The charging dock of a robotic mower needs an upright housing for its electrics. Datum: the dock's floor under the docked mower's drive axle, x toward the back, y = 0 in the middle.

- Base plate: a socket for a foot from x = 162 to 236 and y = ±75, at z = 32. Its walls rise to z = 40, with a notch 11 mm wide at each screw boss. Two latches hook at x = 196, z = 48, from inside the side walls. Four screw bosses end at z = 32, at x = 155.7 and 242.3, y = ±52, for 3.9 mm screws.
- Front: two charge pins with M5 tails at y = ±26, z = 115.
- Back, at z = 58: an M12 supply socket at y = 0 and two wire terminals with 6 mm square necks at y = ±25. They stand out up to 16 mm and need shelter from rain.
- Top: a 3 mm lamp at x = 184, y = 27.
- Inside: a circuit board 56 × 100 mm at z = 24, and slack for the leads.

The mower may push its face with 90 N at z = 65. Outdoors all year; 30,000 a year.

Years of sun on a visible housing suggest ASA, injection moulded as a 3 mm shell, open below over the circuit board. It rises to z = 182, so the leads can loop inside and the housing can be laid beside the plate while still wired.

The mower's push makes 90 × 33 = 3 N·m about the foot. Screws 87 mm apart carry that with 34 N per pair, so four 3 mm ears are ample. Windows in the side walls take the latches, which hold the housing while the screws go in. Each window is 12 × 14 mm and reaches to z = 62, but the latches end at z = 57, and rain that slants at 45° through an open gap would land on the circuit board. So a weatherproof self-adhesive patch of 20 × 22 mm, a UV-stable film with acrylic adhesive, closes each window from outside. It grips 4 mm of wall all round, ends 4 mm above the socket's walls and is stuck on once the screws are in. To open the housing, the patches are peeled off so that the latches can be pressed in, and new ones are stuck on afterwards.

The front leans back 1°, the back 8° and the sides 2.7°, which gives the mould its draft. The pins have 5.3 mm holes. At the back, a hood 80 mm wide reaches to x = 253, past the terminals, and is open below. The terminals' holes are nearly square, so their necks can't turn when the wire is tightened. Four slides form the windows, holes and hood.

CAD program (CadQuery, mm):

```python
"""Tower."""

import math
import cadquery as cq

WALL = 3
CLEAR = 4.4
SIDES = (-1, 1)
PIN_Y = 26
PIN_Z = 115
TOWER_X, TOWER_BACK, TOWER_HALF, TOWER_Z, TOWER_TOP = 162, 236, 75, 32, 182
FACE_LEAN, BACK_LEAN, SIDE_LEAN = 1, 8, 2.7
SOCKET_Z, LATCH_X, LATCH_Z = 40, 196, 48
LAMP_X, LAMP_Y, EYE_Z = 184, 27, 147
TOWER_EAR, TOWER_EAR_Y = 6.3, 52
TOWER_SCREWS = [(x, s * TOWER_EAR_Y) for x in (TOWER_X - TOWER_EAR, TOWER_BACK + TOWER_EAR) for s in SIDES]
JACK_Z, JACK_D, POST_Y, POST_NECK = 58, 12, 25, 6
PORCH_X, PORCH_Z, PORCH_HALF = 253, 76, 40  # the rain hood over socket and posts


def slope(angle):
    return math.tan(math.radians(angle))


def prism(plane, origin, length, width, low_r, high_r, height, draft):
    """A rounded block that narrows along its height by its draft; low_r and high_r round its corners at -y and +y."""
    def section(grow):
        return (
            cq.Sketch()
            .rect(length + 2 * grow, width + 2 * grow)
            .vertices("<Y").fillet(low_r + grow).reset()
            .vertices(">Y").fillet(high_r + grow).reset()
        )

    end = section(-abs(height) * slope(draft)).moved(cq.Location(cq.Vector(0, 0, height)))
    return cq.Workplane(plane, origin=origin).placeSketch(section(0), end).loft(ruled=True)


def tower_face(z):
    return TOWER_X + (z - TOWER_Z) * slope(FACE_LEAN)


def tower_back(z):
    return TOWER_BACK - (z - TOWER_Z) * slope(BACK_LEAN)


def tower_body(grow=0.0):
    def level(z):
        half = TOWER_HALF - (z - TOWER_Z) * slope(SIDE_LEAN) + grow
        front = tower_face(z) - grow
        back = tower_back(z) + grow * math.hypot(1, slope(BACK_LEAN))
        return [(front, -half), (back, -half), (back, half), (front, half)]

    return (
        cq.Workplane("XY", origin=(0, 0, TOWER_Z + grow))
        .polyline(level(TOWER_Z + grow)).close()
        .workplane(offset=TOWER_TOP - TOWER_Z)
        .polyline(level(TOWER_TOP + grow)).close()
        .loft(ruled=True)
        .edges(">Z and |X").fillet(27 + grow)
        .faces("<X or >X").edges("not <Z").fillet(5 + grow)
    )


tower = tower_body().cut(tower_body(-WALL))

# Recess and lamp hole in the top
recess = cq.Workplane("XY", origin=(190, 0, TOWER_TOP - 0.4)).rect(31, 78).extrude(1.4).edges("|Z").fillet(4)
lamp = cq.Workplane("XY", origin=(LAMP_X, LAMP_Y, TOWER_TOP - 4)).circle(3 / 2).extrude(5)
tower = tower.cut(recess).cut(lamp)

# latch windows, each closed from outside by a patch of 20 x 22
windows = cq.Workplane("XY", origin=(LATCH_X, 0, LATCH_Z + 6.9)).box(12, 400, 14).edges("|Y").fillet(0.5)
eye = (
    cq.Workplane("YZ", origin=(TOWER_X - 1, 0, EYE_Z))
    .circle(10 / 2)
    .extrude(tower_face(EYE_Z) + 0.8 - (TOWER_X - 1))
)
tower = tower.cut(windows).cut(eye)

# Ears by which it is screwed to the plate
for x, y in TOWER_SCREWS:
    ear = prism("XY", (x + math.copysign(1.2, LATCH_X - x), y, TOWER_Z), 12.4, 10, 3, 3, WALL, 1)
    screw = cq.Workplane("XY", origin=(x, y, TOWER_Z - 1)).circle(CLEAR / 2).extrude(SOCKET_Z - TOWER_Z + 1)
    tower = tower.union(ear.cut(screw))

# A rain hood on the back, open below
roof = prism("YZ", (PORCH_X, 0, PORCH_Z - 13), 2 * PORCH_HALF, 26, 1.5, 6, TOWER_BACK - 10 - PORCH_X, -1.2)
shelter = prism("YZ", (PORCH_X + 1, 0, PORCH_Z - 30), 2 * PORCH_HALF - 4, 56, 4, 4, TOWER_BACK - 12 - PORCH_X, 0.6)
tower = tower.union(roof.cut(shelter).cut(tower_body(-WALL / 2)))

# Holes for the charge pins, the supply's socket and the square necks of the boundary wire's posts
pins = (
    cq.Workplane("YZ", origin=(TOWER_X - 1, 0, PIN_Z))
    .pushPoints([(s * PIN_Y, 0) for s in SIDES])
    .circle(5.3 / 2)
    .extrude(7)
)
back = cq.Workplane("YZ", origin=(TOWER_BACK - 15, 0, JACK_Z - 0.2))
jack = back.circle((JACK_D + 0.5) / 2).extrude(15)
necks = (
    cq.Workplane("YZ", origin=(TOWER_BACK - 15, 0, JACK_Z - 0.2))
    .pushPoints([(s * POST_Y, 0) for s in SIDES])
    .rect(POST_NECK + 0.2, POST_NECK + 0.6)
    .extrude(15)
)
tower = tower.cut(pins).cut(jack).cut(necks)

result = tower
```
